This part closes the front of a 60 mm square electric motor, holds its front bearing and bolts to the customer's machine. Heights are from the mounting face, forward positive.

- Machine side: pilot 50 mm (0/-0.03), 3 mm high; four M5 threads on a 70 mm circle and four M4 threads, 6 mm deep, on 38.5 mm, all at 45°.
- Housing: end face at -8.5, 60 mm square with 10 mm corner recesses. Bore 51 JS6, with an O-ring of 1 mm cord in its mouth. M3 threads at radius 31, at 32° and every 90° on; M3 x 12 socket screws.
- Bearing 12 x 28 x 8, front face at 0, held both ways; retaining ring 28 x 1.2 behind it. A 14 mm snap ring turns with the shaft, up to +1.
- Bearing load: 311 N radial, 108 N forward.
- Windings begin at -13.
- 20,000 a year.

The bearing has to sit true to the pilot and to the housing, while the rest only joins them. I die cast the body in A380 and turn just the pilot, seat, shaft hole, spigot and faces, from 0.4 mm of stock.

The outer ring rests on a shoulder between 24 and 28 mm. Inside that, a 0.5 mm relief keeps metal off the seal, and an 18 mm hole clears the snap ring by 2 mm all round. The seat is N7, a light press fit when cold, and a groove behind it takes the retaining ring.

A spigot of 50.97 mm, 3 mm long, centres the housing and squeezes the O-ring. Four cored pockets leave a 3 mm hub, a rim of about 2.3 mm and a 3 mm floor. The 7 mm spokes between them give the M4 threads their metal.

The ears are 5.5 mm thick for the M5 threads, and stay open behind for the screw ends. Screw heads 3 mm high sink into 3.4 mm pockets, below the mounting face.

The model, in build123d:

```python
"""Front flange."""

from functools import cache
from math import cos, radians, sin
from build123d import *

FRAME = 60
RECESS, RECESS_R, EDGE_R = 10, 6, 1.5
FLANGE_T = 8.5
DRAFT, CORE_DRAFT, CAST_R = 1, 2.5, 0.8  # die castings: draft outside and on cores, inside corners
STOCK = 0.4  # left on cast faces that are turned
LEAD_IN = 0.3
SLIP = 0.03  # play of the spigots, on the diameter
TIE_R, TIE_ANGLE = 31, 32  # the M3 tie screws into the housing stand as a pinwheel
TIE_ANGLES = [TIE_ANGLE + 90 * k for k in range(4)]
TIE_POCKET_W = 7.2
TIE_POCKET_DEPTH = 3.4
POCKET_R = 0.6
M3_CLEAR = 3.4
PITCH = {2.5: 0.45, 3: 0.5, 4: 0.7, 5: 0.8}
EAR_T, EAR_R = 5.5, 4
PILOT_D, PILOT_H, SHAFT_HOLE_D = 50, 3, 18
MOUNT_PCD, FACE_PCD, FACE_THREAD = 70, 38.5, 6
DIAGONALS = [45 + 90 * k for k in range(4)]
FRONT_BORE = 51
SPIGOT_L, SPIGOT_WALL = 3, 2.3
FRONT_BEARING = (12, 17.1, 28)
BEARING_W = 8
HUB_WALL = 3
FRONT_SEAT_FIT = -0.016
RING_GROOVE_D = 29.4
RING_GROOVE_W = 1.3
UP = (Align.CENTER, Align.CENTER, Align.MIN)
DOWN = (Align.CENTER, Align.CENTER, Align.MAX)


def polar(r, angle):
    return r * cos(radians(angle)), r * sin(radians(angle))


def rounded_polygon(corners):
    """corners: (x, y), or (x, y, radius)"""
    with BuildSketch() as sketch:
        Polygon(*[c[:2] for c in corners], align=None)
        for x, y, *radius in corners:
            if any(radius):
                fillet(sketch.vertices().sort_by_distance((x, y, 0))[0], *radius)
    return sketch.sketch


def section(*corners):
    """Half a section, as (radius, z), to revolve about z."""
    return Plane.XZ * rounded_polygon(corners)


def drill_depth(d, thread):
    return thread + 3 * PITCH[d]


def tapped_hole(d, thread, blind=True, drilled=None):
    """A countersunk ISO metric tapped hole, going down from each active location."""
    Cylinder(d / 2, thread, align=DOWN, mode=Mode.SUBTRACT)
    Cone(d / 2, d / 2 + 0.2, 0.2, align=DOWN, mode=Mode.SUBTRACT)
    if blind:
        Cylinder((d - PITCH[d]) / 2, drilled or drill_depth(d, thread), align=DOWN, mode=Mode.SUBTRACT)


def frame_outline(z, arm=FRAME):
    """Two crossed bars whose inside corners are the frame's recesses."""
    waist = FRAME - 2 * RECESS
    with BuildSketch(Plane.XY.offset(z)) as sketch:
        Rectangle(arm, waist)
        Rectangle(waist, arm)
        corners = sketch.vertices().sort_by_distance((0, 0, 0))
        fillet(corners[:4], RECESS_R)
        if arm == FRAME:
            fillet(sketch.vertices().sort_by_distance((0, 0, 0))[-8:], EDGE_R)
    return sketch.sketch


def screw_pockets(z, depth, angle, width, corner=False):
    """Four cored pockets round screw heads, open to the nearest side, or to the recess as well."""
    x, y = polar(TIE_R, angle)
    reach = 8
    with BuildPart() as pockets:
        with BuildSketch(Plane.XY.offset(z)):
            with PolarLocations(0, 4):
                with Locations((x - width / 2, y - width / 2)):
                    size = (width + reach * (corner or x > y), width + reach * (corner or y > x))
                    RectangleRounded(*size, width / 2 - 0.2, align=Align.MIN)
        extrude(amount=depth, taper=CORE_DRAFT + 1)
        fillet(pockets.edges().group_by(Axis.Z)[-1 if depth > 0 else 0], POCKET_R)
    return pockets.part


def spigot(bore, z, length):
    """From the root of a spigot to its chamfered end."""
    r, lead = (bore - SLIP) / 2, LEAD_IN * (1 if length > 0 else -1)
    return [(r, z), (r, z + length - lead), (r - LEAD_IN, z + length)]


FLANGE_END = -FLANGE_T - SPIGOT_L
FRONT_SEAT_R, RELIEF_R, RELIEF_DEPTH = (FRONT_BEARING[2] + FRONT_SEAT_FIT) / 2, 12, 0.5
FLANGE_FRONT = [(FRAME, 0), *spigot(PILOT_D + 0.015, 0, PILOT_H), (SHAFT_HOLE_D / 2 + LEAD_IN, PILOT_H), (SHAFT_HOLE_D / 2, PILOT_H - LEAD_IN)]
FLANGE_BORE = [(FRONT_SEAT_R + 0.5, FLANGE_END), (FRONT_SEAT_R, FLANGE_END + 0.5), (FRONT_SEAT_R, 0), (RELIEF_R, 0),
               (RELIEF_R, RELIEF_DEPTH), (SHAFT_HOLE_D / 2, RELIEF_DEPTH)]
FLANGE_BACK = [(FRAME, -FLANGE_T), *spigot(FRONT_BORE, -FLANGE_T, -SPIGOT_L)]


def ear_blends():
    """The coves between the ears' backs and the walls of the recesses."""
    with BuildPart() as blends:
        with Locations((0, 0, -EAR_T)):
            Box(2 * FRAME, 2 * FRAME, 1, align=UP)
        extrude(frame_outline(-EAR_T, 1.5 * FRAME), amount=2 * CAST_R, dir=(0, 0, -1), taper=DRAFT)
        fillet([e for e in blends.edges().filter_by_position(Axis.Z, -EAR_T - 0.01, -EAR_T + 0.01) if e.center().length < FRAME], CAST_R)
        with BuildSketch(Plane.XY.offset(-EAR_T)):
            Rectangle(FRAME - 0.2, FRAME - 0.2)
        extrude(amount=-CAST_R, taper=45, mode=Mode.INTERSECT)
    return blends.part


@cache
def flange_casting():
    """The flange as it leaves the die, parted behind the ears."""
    top, back, end = PILOT_H + STOCK, -FLANGE_T - STOCK, FLANGE_END - STOCK
    pilot, outer, seat, hole = PILOT_D / 2 + STOCK, FRONT_BORE / 2 + STOCK, FRONT_SEAT_R - STOCK, SHAFT_HOLE_D / 2 - STOCK
    with BuildPart() as casting:
        with BuildSketch(Plane.XY.offset(-EAR_T)):
            RectangleRounded(FRAME, FRAME, EAR_R)
        extrude(amount=EAR_T + STOCK, taper=DRAFT)
        extrude(frame_outline(-EAR_T), amount=FLANGE_T - EAR_T + STOCK, dir=(0, 0, -1), taper=DRAFT)
        add(ear_blends())
        revolve(section((0, end), (outer - 0.1, end), (outer + 0.1, back, CAST_R), (outer + 2, back), (outer + 2, STOCK),
                        (pilot + 0.1, STOCK, CAST_R), (pilot - 0.1, top), (0, top)), Axis.Z)
        # Cored bearing seat and shaft hole
        revolve(section((0, end), (seat + 0.15, end), (seat - 0.3, -STOCK, CAST_R), (hole + 0.1, -STOCK), (hole - 0.1, top), (0, top)), Axis.Z, mode=Mode.SUBTRACT)
        # Four pockets between hub and rim; the spokes take the M4 holes
        with BuildSketch(Plane.XY.offset(end)) as pockets:
            Circle(FRONT_BORE / 2 - SPIGOT_WALL)
            Circle(FRONT_SEAT_R + HUB_WALL, mode=Mode.SUBTRACT)
            Rectangle(FRAME, 7, rotation=45, mode=Mode.SUBTRACT)
            Rectangle(FRAME, 7, rotation=-45, mode=Mode.SUBTRACT)
            fillet(pockets.vertices(), 2)
        extrude(amount=-end, taper=CORE_DRAFT, mode=Mode.SUBTRACT)
        fillet([e for e in casting.edges().filter_by_position(Axis.Z, -0.01, 0.01) if e.center().length < pilot - 1], 1)
        # Pockets for the heads of the tie screws
        add(screw_pockets(STOCK, -TIE_POCKET_DEPTH - STOCK, TIE_ANGLE, TIE_POCKET_W), mode=Mode.SUBTRACT)
    return casting.part


with BuildPart() as flange:
    add(flange_casting())
    revolve(section((0, 2 * PILOT_H), (FRAME, 2 * PILOT_H), *FLANGE_FRONT, *FLANGE_BORE[::-1], *FLANGE_BACK[::-1],
                    (FRAME, 2 * FLANGE_END), (0, 2 * FLANGE_END)), Axis.Z, mode=Mode.SUBTRACT)
    with Locations((0, 0, -BEARING_W)):
        Cylinder(RING_GROOVE_D / 2, RING_GROOVE_W, align=DOWN, mode=Mode.SUBTRACT)
    with Locations([polar(MOUNT_PCD / 2, a) for a in DIAGONALS]):
        tapped_hole(5, EAR_T, blind=False)
    with Locations([(*polar(FACE_PCD / 2, a), PILOT_H) for a in DIAGONALS]):
        tapped_hole(4, FACE_THREAD)
    with Locations([polar(TIE_R, a) for a in TIE_ANGLES]):
        Hole(M3_CLEAR / 2)

result = flange.part
```
